Patch cords in a server cabinet are sorted by fingers, one per 44.45 mm rack unit. Design the piece that provides two of them; 200,000 are needed a year.

Its carrier is a coated steel strip, 2.14 mm thick, with a tooth per unit. Measured back from the tooth's tip:
- tooth 28.29 mm high, 20 mm deep, tip corners cut 8 mm at 45°;
- slot 3.46 mm wide, open at the tip, centred 1 mm below the tooth's middle;
- cross slot 10.9 mm high, from 25.1 to 28.0 mm;
- a wall at 40.0 mm.

Requirements:
- Height within 88.9 mm, with identical pieces above and below; reach 118 mm ahead of the tip at most.
- 24 cords of 7.5 mm per unit at 40% fill, each pushed in with 20 N or less; 5.5 mm cords stay in; edges under cords 2 mm radius or more.
- Each finger's end takes 10 N down, 15 N sideways and 50 N forward.
- Goes on from the front; comes off without tools, 30 N per fingertip at most.
- 50 °C, UL 94 V-0.

Round edges, a springy latch and this volume point to injection moulding. PC-ABS V-0 meets the fire rating and, unlike polyamide, doesn't swell with moisture. The mould parts in the plane of the fingers, and windows over the lips avoid slides.

Each stem is 8 mm thick, 13 mm high at the root and 10 at the neck, with 3.5 mm edge rounds. A 15 N side load gives 23 MPa at its grooved root. Heads 39.5 mm long leave a 4.95 mm gap: a 5.5 mm cord stays in while the fingers are unloaded, and a 7.5 mm one spreads each head by 1.3 mm.

Three hooks reach behind the steel. Keys beside each tooth and a shoe round its tip carry the cable weight, so the latches don't.

Each latch is a 1.6 mm thick tongue. Its keel passes through the tooth's slot, and a barb rises 0.9 mm into the cross slot from behind. Pressing the tongue with about 16 N frees it. The steel stops the tongue after 1.2 mm.

The model, in CadQuery:

```python
"""Double finger.

x runs forward from the piece's rear edge, and the tooth's tip lies at x = 34.07.
y = 0 is midway between the two fingers, and +y points down in use; +z is the open face.
"""

import cadquery as cq
from math import cos, radians, sin, tan

U = 44.45  # rack unit of a 19-inch cabinet rail, EIA-310
THICK, EDGE_R, BLEND_R = 8, 3.5, 4
BASE_W, SEAM = 30, 0.4
FORK_L, ROOT_H, NECK_H = 11, 13, 10
GUSSET_L, GUSSET_H = 7, 21
HEAD_X, HEAD_W, HEAD_L = 147.5, 8, 39.5
GROOVE_X, RIM, HEAD_GROOVE = 42.5, 3.9, 2.6
POCKET_X, POCKET_L, POCKET_H, POCKET_R = 28.5, 10.5, 27, 1.2
LATCH_X, LATCH_L, LATCH_W, LATCH_R, SLIT, TONGUE_X = 3.5, 22, 13.5, 4, 1.5, 8.8
RIBS, RIB_X, RIB_PITCH, RIB_W, RIB_L, RIB_H = 3, 14, 3, 1, 8, 1.6
WINDOW_X, WINDOW_L, WINDOW_H, WINDOW_R, END_BAR = 4.5, 11.5, 17, 0.8, 2.5
DRAFT, SHUT_DRAFT = 1, 3  # degrees, on walls and in the windows
FLOOR, INSIDE_R, OUTSIDE_R = 2.5, 0.7, 0.9  # the pockets' floors, and the radii of corners and hooks
TONGUE, STROKE = 1.6, 1.2  # the tongue's thickness, and its way until it lies on the steel
PLATE, SPINE_X, COLLAR = 2.5, 27, 2.5  # the hollow back, and the collar that bears on the carrier
POST, LIP, LIP_X, LIP_LEAD, HOOK_INSET = 4, 4, 5.5, 1, 0.5  # hook behind each window
KEY, KEY_L, KEY_RAMP, BRACE = 2.4, 11.3, 5, 2  # web from each hook to the spine, beside a tooth and braced to the collar
SHOE_X, SHOE_L, SHOE_W, SHOE_FLOOR = 30.5, 6, 9, 2.2  # shoe behind each fork, round the tooth's tip
GUIDE_X, GUIDE_W, SHOE_WEB, OPENING_X, OPENING_W = 26, 3.3, 2.6, 29.4, 3.8  # its guide rib, and its web between two openings
GUARD_X, GUARD_Y, GUARD_L, GUARD_W = 26.2, 16, 21, 2.6  # rib behind each arm of the fork
BARB_X, BARB_L, BARB_LAND, BARB_W, BITE = 8.5, 2.4, 0.7, 8, 0.9  # barb, which rises into the steel from behind
TOE_L, TOE, KEEL_X, KEEL_L, KEEL_W = 1.4, 1.8, 6.6, 9.5, 2.6  # its toe under the steel, and the keel that carries it
CRUSH_L, CRUSH_W, CRUSH_X, CRUSH = 3.5, 0.6, 11, 0.1  # crush ribs, and how far those on the lips are pressed back
OFFSET = 1  # keel and shoe lie off the finger's middle, so that a moulding fits one way up only
FACE = THICK / 2
FORK_X = BASE_W + FORK_L
HEAD_BACK = HEAD_X - HEAD_W / 2
NECK_X = HEAD_BACK - GUSSET_L
LATCH_ROOT, TONGUE_W, TONGUE_Z = LATCH_X + LATCH_L, LATCH_W - 2 * SLIT, STROKE - FACE
POST_X = WINDOW_X + WINDOW_L
HOOK_H = WINDOW_H - 2 * HOOK_INSET
SETBACK = 8  # from the back of the carrier's wall to the piece's rear edge
SHEET = 2
LEG_W = 42
PUNCH_R = 0.8
CHANNEL = 3.6
COAT, GAP = 0.07, 0.15  # powder film, and what is left between it and the plastic beside a crush rib
TIP_X = LEG_W - SETBACK
BACK_Z = -FACE - COAT - SHEET
LIP_Z, BARB_Z = BACK_Z - COAT - GAP, BACK_Z + BITE
NOTCH_H = HOOK_H + 2 * GAP


def both_sides(*points):
    """The corners of an outline that is symmetric about the x axis."""
    return [(x, -y) for x, y in points] + list(reversed(points))


def outline(*points):
    """A sketch that is symmetric about the x axis."""
    corners = [cq.Vector(x, y, 0) for x, y in both_sides(*points)]
    return cq.Sketch().face(cq.Wire.makePolygon(corners, close=True))


def overrun(start, end, by=1):
    """The ends of a flank, moved on along it so that it runs into its neighbours."""
    (x1, y1), (x2, y2) = start, end
    rise = by * (y2 - y1) / (x2 - x1)
    return (x1 - by, y1 - rise), (x2 + by, y2 + rise)


def on_fingers(part, count):
    """The part, repeated on every finger."""
    rows = [part.translate((0, (i - (count - 1) / 2) * U, 0)) for i in range(count)]
    whole = rows[0]
    for row in rows[1:]:
        whole = whole.union(row)
    return whole


def windows(count):
    """Middle and height of each window: a small one at each end, a large one between two fingers."""
    small = WINDOW_H / 2 - END_BAR
    end = count * U / 2 - END_BAR - small / 2
    return [(-end, small), *[((i - count / 2) * U, WINDOW_H) for i in range(1, count)], (end, small)]


def hollow_back(count, beyond=1):
    """The room behind the base plate, round the collars and braces; open at both ends and at the rear."""
    depth = THICK - PLATE
    flare = depth * tan(radians(DRAFT))  # collars and braces are widest at the plate
    room = (
        cq.Workplane("XY", origin=((SPINE_X - beyond) / 2, 0, -FACE))
        .rect(SPINE_X + beyond, count * U + 2 * beyond)
        .extrude(depth, taper=DRAFT)
    )
    rear, half = LATCH_X - COLLAR, LATCH_W / 2 + COLLAR + flare
    collar = (
        cq.Workplane("XY", origin=(0, 0, FACE - PLATE))
        .placeSketch(
            outline((rear - flare, half), (rear + FORK_X + flare, half)).vertices().fillet(LATCH_R + COLLAR + flare)
        )
        .extrude(-depth, taper=DRAFT)
    )
    brace = (
        cq.Workplane("XY", origin=(POST_X + BRACE / 2, 0, FACE - PLATE))
        .rect(BRACE + 2 * flare, U - HOOK_H + KEY + 2 * flare)
        .extrude(-depth, taper=DRAFT)
    )
    room = room.cut(on_fingers(collar.union(brace), count))
    return room.faces(">Z").edges().fillet(INSIDE_R)


def front_recesses(count):
    """All that is sunk from the open face."""
    front = cq.Workplane("XY", origin=(0, 0, FACE))

    # Groove along stem, gusset and head, and the pocket in the fork
    depth = THICK - FLOOR
    root, neck = (GROOVE_X, ROOT_H / 2 - RIM), (NECK_X + RIM / 2, NECK_H / 2 - RIM)
    head = (HEAD_X, GUSSET_H / 2 - RIM / 2)
    stem = front.placeSketch(
        outline(root, overrun(root, neck)[1]).vertices("<X").fillet(POCKET_R)
    ).extrude(-depth, taper=DRAFT)
    gusset = front.placeSketch(outline(*overrun(neck, head))).extrude(-depth, taper=DRAFT)
    slot = (
        cq.Workplane("XY", origin=(HEAD_X, 0, FACE))
        .slot2D(HEAD_L - HEAD_W + HEAD_GROOVE, HEAD_GROOVE, 90)
        .extrude(-depth, taper=DRAFT)
    )
    groove = stem.union(gusset).union(slot)
    bends = [
        groove.edges(cq.selectors.NearestToPointSelector((x, y, FACE - depth / 2))).val()
        for x, y in both_sides(neck)
    ]
    groove = groove.newObject(bends).fillet(POCKET_R)
    groove = groove.faces("<Z").edges().fillet(INSIDE_R)
    pocket = front.placeSketch(
        outline((POCKET_X, POCKET_H / 2), (POCKET_X + POCKET_L, POCKET_H / 2 - POCKET_L)).vertices().fillet(POCKET_R)
    ).extrude(-depth, taper=DRAFT)
    pocket = pocket.faces("<Z").edges().fillet(INSIDE_R)

    # Two openings in the pocket's floor, down to the shoe's floor and its lead-in
    stop = TIP_X + COAT + (FLOOR - FACE - BACK_Z) * tan(radians(SHUT_DRAFT))
    lead = LIP_Z - LIP_LEAD / 2
    opening = (
        cq.Workplane("XY", origin=(0, 0, FLOOR - FACE))
        .placeSketch(outline((OPENING_X, OPENING_W / 2), (stop, OPENING_W / 2)).vertices().fillet(WINDOW_R))
        .extrude(lead + FACE - FLOOR, taper=SHUT_DRAFT)
    )
    shoe_floor = (
        cq.Workplane("XZ")
        .polyline([(SHOE_X, lead), (stop, lead), (stop, LIP_Z), (SHOE_X + LIP_LEAD, LIP_Z)])
        .close()
        .extrude(OPENING_W, both=True)
    )
    opening = opening.cut(shoe_floor)
    for side in (-1, 1):
        pocket = pocket.union(opening.translate((0, OFFSET + side * (SHOE_WEB + OPENING_W) / 2, 0)))

    # Latch pocket
    well = front.placeSketch(
        outline((LATCH_X, LATCH_W / 2), (LATCH_ROOT, LATCH_W / 2)).vertices("<X").fillet(LATCH_R)
    ).extrude(LIP_Z - LIP_LEAD - FACE, taper=DRAFT)
    cuts = on_fingers(groove.union(pocket).union(well), count)

    # Windows, down to the lips with their lead-in and root radius
    root_x = POST_X - HOOK_INSET
    lip = (
        cq.Workplane("XZ")
        .moveTo(LIP_X, LIP_Z - LIP_LEAD)
        .lineTo(POST_X, LIP_Z - LIP_LEAD)
        .lineTo(POST_X, -FACE)
        .lineTo(root_x, -FACE)
        .lineTo(root_x, LIP_Z + INSIDE_R)
        .tangentArcPoint((root_x - INSIDE_R, LIP_Z), relative=False)
        .lineTo(LIP_X + 2 * LIP_LEAD, LIP_Z)
        .close()
        .extrude(WINDOW_H / 2, both=True)
    )
    for y, height in windows(count):
        window = (
            cq.Workplane("XY", origin=(0, y, FACE))
            .placeSketch(outline((WINDOW_X, height / 2), (POST_X, height / 2)).vertices().fillet(WINDOW_R))
            .extrude(LIP_Z - LIP_LEAD - FACE, taper=SHUT_DRAFT)
        )
        cuts = cuts.union(window.cut(lip.translate((0, y, 0))))
    return cuts


def hooks(count):
    """A hook behind each window reaches round the carrier's steel, and its keys run on to the spine; rounded for the cables"""
    depth = LIP_Z - LIP - FACE + PLATE
    keys = (
        cq.Workplane("XY", origin=(POST_X + KEY_L / 2, 0, FACE - PLATE))
        .rarray(1, U - HOOK_H + KEY, 1, 2)
        .rect(KEY_L, KEY)
        .extrude(depth, taper=DRAFT)
    )
    grip = on_fingers(keys, count)
    for y, height in windows(count):
        hook = (
            cq.Workplane("XY", origin=((LIP_X + POST_X + POST) / 2, y, FACE - PLATE))
            .rect(POST_X + POST - LIP_X, height - 2 * HOOK_INSET)
            .extrude(depth, taper=DRAFT)
        )
        grip = grip.union(hook)
    grip = grip.faces("<Z").edges(">X").chamfer(KEY_RAMP)
    return grip.edges().filter(lambda edge: edge.Center().z < LIP_Z).fillet(OUTSIDE_R)


def shoe():
    """Behind the fork it stops the tooth's tip and takes the side load; its guide rib runs in the T-slot"""
    depth = LIP_Z - SHOE_FLOOR + FACE
    block = (
        cq.Workplane("XY", origin=(0, OFFSET, -FACE))
        .placeSketch(outline((SHOE_X, SHOE_W / 2), (SHOE_X + SHOE_L, SHOE_W / 2)).vertices().fillet(2 * OUTSIDE_R))
        .extrude(depth, taper=DRAFT)
    )
    guide = (
        cq.Workplane("XY", origin=((GUIDE_X + TIP_X) / 2, OFFSET, -FACE))
        .slot2D(TIP_X - GUIDE_X, GUIDE_W)
        .extrude(depth, taper=DRAFT)
    )
    return block.union(guide).faces("<Z").edges().fillet(OUTSIDE_R)


def guards():
    """A rib behind each arm of the fork stiffens it and keeps cables off the tooth's edges"""
    depth = FACE - PLATE - LIP_Z
    rib = (
        cq.Workplane("XY", origin=(GUARD_L / 2, 0, FACE - PLATE))
        .rect(GUARD_L, GUARD_W)
        .extrude(-depth, taper=DRAFT)
    )
    # Ramp at the far end, a third of the underside long
    end = GUARD_L - depth * tan(radians(DRAFT))
    run, rise = GUARD_L / 3 + PLATE * sin(radians(DRAFT)), PLATE * cos(radians(DRAFT))
    ramp = (
        cq.Workplane("XZ", origin=(end - GUARD_L / 3, 0, LIP_Z))
        .polyline([(0, 0), (2 * run, 0), (2 * run, 2 * rise)])
        .close()
        .extrude(GUARD_W, both=True)
    )
    rib = rib.cut(ramp)
    rib = rib.edges().filter(lambda edge: LIP_Z - GAP < edge.Center().z < -FACE).fillet(OUTSIDE_R)
    rib = rib.rotate((0, 0, 0), (0, 0, 1), -45).translate((GUARD_X, GUARD_Y, 0))
    return rib.union(rib.mirror("XZ"))


def latch():
    """A press on the ribs sinks the barb behind the steel; a pull on the finger draws it further in, until its toe bears."""
    bottom, ramp = LIP_Z - TOE, BARB_X - BARB_L

    # Keel, and the barb with its toe, ramp and square catch
    side = cq.Workplane("XZ", origin=(0, OFFSET, 0))
    keel = (
        side.polyline([(KEEL_X, bottom), (TONGUE_X + TOE, bottom), (KEEL_X + KEEL_L, TONGUE_Z),
                       (TONGUE_X, TONGUE_Z), (KEEL_X, BARB_Z)])
        .close()
        .extrude(KEEL_W, both=True)
    )
    flanks = (
        cq.Workplane("XY", origin=(KEEL_X + KEEL_L / 2, OFFSET, TONGUE_Z))
        .rect(2 * KEEL_L, KEEL_W)
        .extrude(bottom - TONGUE_Z, taper=DRAFT / 2)
    )
    barb = (
        side.polyline([(ramp - TOE_L, bottom), (BARB_X, bottom), (BARB_X, BARB_Z), (BARB_X - BARB_LAND, BARB_Z),
                       (ramp, LIP_Z), (ramp - TOE_L, LIP_Z - 2 * GAP)])
        .close()
        .extrude(BARB_W / 2, both=True)
    )

    # Tongue and grip ribs
    tongue = (
        cq.Workplane("XY", origin=(0, 0, TONGUE_Z))
        .placeSketch(
            outline((TONGUE_X, TONGUE_W / 2), (SPINE_X + 1, TONGUE_W / 2)).vertices().fillet(LATCH_R - SLIT)
        )
        .extrude(TONGUE, taper=DRAFT)
    )
    ribs = (
        cq.Workplane("XY", origin=(RIB_X, 0, TONGUE_Z + TONGUE))
        .rarray(RIB_PITCH, 1, RIBS, 1)
        .rect(RIB_W, RIB_L)
        .extrude(RIB_H)
    )
    return keel.intersect(flanks).union(barb).union(tongue).union(ribs)


count = 2

back, grip, fork, recesses, tongue = hollow_back(count), hooks(count), shoe().union(guards()), front_recesses(count), latch()
flank = [(BASE_W, ROOT_H / 2 + FORK_L), (FORK_X, ROOT_H / 2), (NECK_X, NECK_H / 2), (HEAD_BACK, GUSSET_H / 2)]
finger = cq.Workplane("XY", origin=(BASE_W / 2, 0, 0)).rect(BASE_W, U - SEAM).extrude(FACE, taper=DRAFT)
for start, end in zip(flank, flank[1:]):
    finger = finger.union(
        cq.Workplane("XY").placeSketch(outline(*overrun(start, end))).extrude(FACE, taper=DRAFT)
    )
finger = finger.union(
    cq.Workplane("XY", origin=(HEAD_X, 0, 0)).slot2D(HEAD_L, HEAD_W, 90).extrude(FACE, taper=DRAFT)
)
corners = [
    finger.edges(cq.selectors.NearestToPointSelector((x, y, FACE / 2))).val() for x, y in both_sides(*flank)
]
finger = finger.newObject(corners).fillet(BLEND_R)

# Base and fingers, rounded wherever a cable touches
moulding = (
    cq.Workplane("XY", origin=(BASE_W / 2, 0, 0))
    .rect(BASE_W, count * U - SEAM)
    .extrude(FACE, taper=DRAFT)
    .union(on_fingers(finger, count))
)
moulding = moulding.faces(">Z").edges().filter(lambda edge: edge.Center().x > SPINE_X).fillet(EDGE_R)
moulding = moulding.union(moulding.mirror("XY")).cut(back)

# Hooks, shoes and guards, the recesses that open them, and the latches with their root radii
moulding = moulding.union(grip).union(on_fingers(fork, count)).cut(recesses).union(on_fingers(tongue, count))
moulding = (
    moulding.edges()
    .filter(lambda edge: LATCH_ROOT - GAP < edge.Center().x < LATCH_ROOT and abs(edge.Length() - TONGUE_W) < GAP)
    .fillet(INSIDE_R)
)

# A crush rib on each end lip presses the moulding onto the steel
crush_rib = (
    cq.Workplane("XY")
    .box(CRUSH_L, CRUSH_W, GAP + CRUSH, centered=(True, True, False))
    .edges("|Y and >Z")
    .chamfer(GAP + CRUSH / 2)
)
for y, height in windows(count)[::count]:
    moulding = moulding.union(crush_rib.translate((CRUSH_X, y, LIP_Z)))

# Crush ribs on keys and webs hug each tooth, and carry the cables' weight past the latch
key_ribs = (
    cq.Workplane("XY", origin=(POST_X + CRUSH_W, 0, LIP_Z))
    .rarray(1, U - NOTCH_H + 2 * (COAT + CRUSH_W), 1, 2)
    .circle(CRUSH_W)
    .extrude(-FACE - LIP_Z)
)
web_ribs = (
    cq.Workplane("XY", origin=(TIP_X - 2 * PUNCH_R, OFFSET, LIP_Z))
    .rarray(1, CHANNEL - 2 * (COAT + CRUSH_W), 1, 2)
    .circle(CRUSH_W)
    .extrude(-FACE - LIP_Z)
)
moulding = moulding.union(on_fingers(key_ribs.union(web_ribs), count))

result = moulding
```
